The moving end of a cable chain needs a seat on the side of a sheet metal hood.

From the hood's side face: two M3 screw holes lie 18 mm apart on a level line. The chain's end bracket is 38 mm wide, and its flat underside must sit 15 mm above that line. It has two M3 holes, also 18 mm apart, 8 mm out from the hood, centred on the same middle.

Chain and cables hang out sideways and weigh on the seat with about 5 N, 100 mm from the hood: 0.5 N m. The hood runs back and forth at up to 800 mm/s all day. A technician must be able to reach all four screws. Yearly need: 600.

The two faces to be joined stand at right angles, so one fold is enough: an angle 38 mm wide, as wide as the chain.

It is 1.5 mm steel DC01. At the weakest section, through the two holes of the upright leg, 31.2 mm of width remain. There 0.5 N m gives about 43 MPa, far below the sheet's yield even with the shaking of the moving hood.

The upright leg is 22 mm high, with its holes 15 mm below the seat and 7 mm above the lower edge. The level leg is 16 mm long, so its holes, 8 mm out, lie in its middle and leave room for nuts beneath.

Laser cutting and a single bend suit 600 a year without tooling. Tumbling rounds the edges near the cables, and white powder coating follows.

CAD program (OpenSCAD, mm):

```openscad
// Chain shelf. Its origin is the middle of its outer corner.

$fn = 96;
eps = 0.01;

M3_CLEAR = 3.4;
SHEET = 1.5;
BEND_R = 1.5;
MODULE_W = 80;
CHAIN_W = 38;
CHAIN_END_U = 65;
CHAIN_SCREW_X = 17;
CHAIN_SCREW_Y = 9;
SHELF_L = 16;
SHELF_DROP = 22;
SHELF_SCREW_DROP = 15;

function arc(c, r, from, to, n = $fn / 4) =
    [for (i = [0:n]) let (a = from + (to - from) * i / n) c + r * [cos(a), sin(a)]];

// The section of a folded sheet.
module bent(length, drop, t = SHEET, r = BEND_R) {
    c = [r + t, -r - t];
    polygon(concat(
        [[0, -drop]],
        arc(c, r + t, 180, 90),
        [[length, 0], [length, -t]],
        arc(c, r, 90, 180),
        [[t, -drop]]
    ));
}

module cleared() {
    translate([0, 0, -eps])
        cylinder(d = M3_CLEAR, h = SHEET + 2 * eps);
}

difference() {
    rotate([90, 0, 0])
        linear_extrude(CHAIN_W, center = true)
            bent(SHELF_L, SHELF_DROP);

    for (s = [-1, 1]) {
        translate([0, s * CHAIN_SCREW_Y, -SHELF_SCREW_DROP])
            rotate([0, 90, 0])
                cleared();
        translate([CHAIN_END_U - CHAIN_SCREW_X - MODULE_W / 2, s * CHAIN_SCREW_Y, -SHEET])
            cleared();
    }
}
```
